A keyboard tray on ball slides should stay fully out while someone types, and go back with a deliberate push. The piece that does this rides on a slide member's 1 mm steel web and grips a 6 mm wide steel tab on the neighbouring member. The tab comes within about 0.5 mm of the web. Four pieces go into each product, 80,000 a year, and each should let go at 5 to 15 N. Take the tab's held face at full travel as datum. The web has two 2.6 mm holes, 12 mm apart across the travel and 19.5 mm from the datum, on the side toward which the tab arrives. There is 1.9 mm of room over the web on the tab's side and 1.1 mm on the other. The tab passes thousands of times, lightly greased.

Acetal springs back well and slides on steel, so this is a small moulded fork, 1.5 mm thick to pass in the 1.9 mm gap. Its two arms are 16 mm long and 2.6 mm wide. They stand 6.6 mm apart, which leaves the held tab 0.3 mm of play on each side.

The hooks reach 1.1 mm inward, so the tab spreads each arm by 0.8 mm. As a cantilever, that takes about 3.3 N an arm, with about 1.2% strain at the root. The hooks hold at 45 degrees, which gives some 7 N a fork before friction. Toward the tips they slope gently, so the tab enters more easily than it leaves.

Two 2.5 mm pegs go through the web and are heat staked into heads 4 mm across and 0.5 mm high, inside the 1.1 mm on the far side. Screws or rivets would add pieces and need more height. The arms' roots have a 1 mm radius where they bend most.

CAD program (FreeCAD, mm):

```python
"""Catch. It lies on a web at x = 0, and its hooks begin at y = 0. As moulded, the plastic of the heads is in longer pegs."""

import FreeCAD as App
import Part
from FreeCAD import Vector

STRIP_T = 1
CATCH_T, CATCH_BASE, ARM_L, ARM_W, ARM_PLAY = 1.5, (7, 17), 16, 2.6, 0.3
HOOK, HOOK_L = 1.1, 5  # it holds at 45 degrees and leads in over the rest of its length
PEG_D = 2.5
PEG_HEAD = (4, 0.5)
PEG_V = 6
HOLD_W = 6
PEG_Y = ARM_L + CATCH_BASE[0] / 2
staked = True

inside, (head_d, head_h) = HOLD_W / 2 + ARM_PLAY, PEG_HEAD
arm_points = [(-ARM_L, inside), (0, inside), (HOOK, inside - HOOK), (HOOK_L, inside + ARM_PLAY), (HOOK_L, inside + ARM_W),
              (-ARM_L, inside + ARM_W)]
outline = Part.makePolygon([Vector(0, y, z) for y, z in arm_points + arm_points[:1]])
arm = Part.Face(outline).extrude(Vector(CATCH_T, 0, 0))
arms = [arm, arm.mirror(Vector(0, 0, 0), Vector(0, 0, 1))]

base_l, base_w = CATCH_BASE
fork = Part.makeBox(CATCH_T, base_l, base_w, Vector(0, -PEG_Y - base_l / 2, -base_w / 2))
fork = fork.multiFuse(arms).removeSplitter()
corners = [
    e for e in fork.Edges
    if abs(e.tangentAt(e.FirstParameter).x) > 0.99 and e.CenterOfMass.y < -ARM_L + 0.01
]
fork = fork.makeFillet(1, corners)

peg_points = [(-PEG_Y, v) for v in (-PEG_V, PEG_V)]
down = Vector(-1, 0, 0)
pegs = [Part.makeCylinder(PEG_D / 2, STRIP_T, Vector(0, y, z), down) for y, z in peg_points]
end_d = head_d if staked else PEG_D
heads = [
    Part.makeCylinder(end_d / 2, head_h * (head_d / end_d) ** 2, Vector(-STRIP_T, y, z), down)
    for y, z in peg_points
]

result = fork.multiFuse(pegs + heads).removeSplitter()
Part.show(result)
```
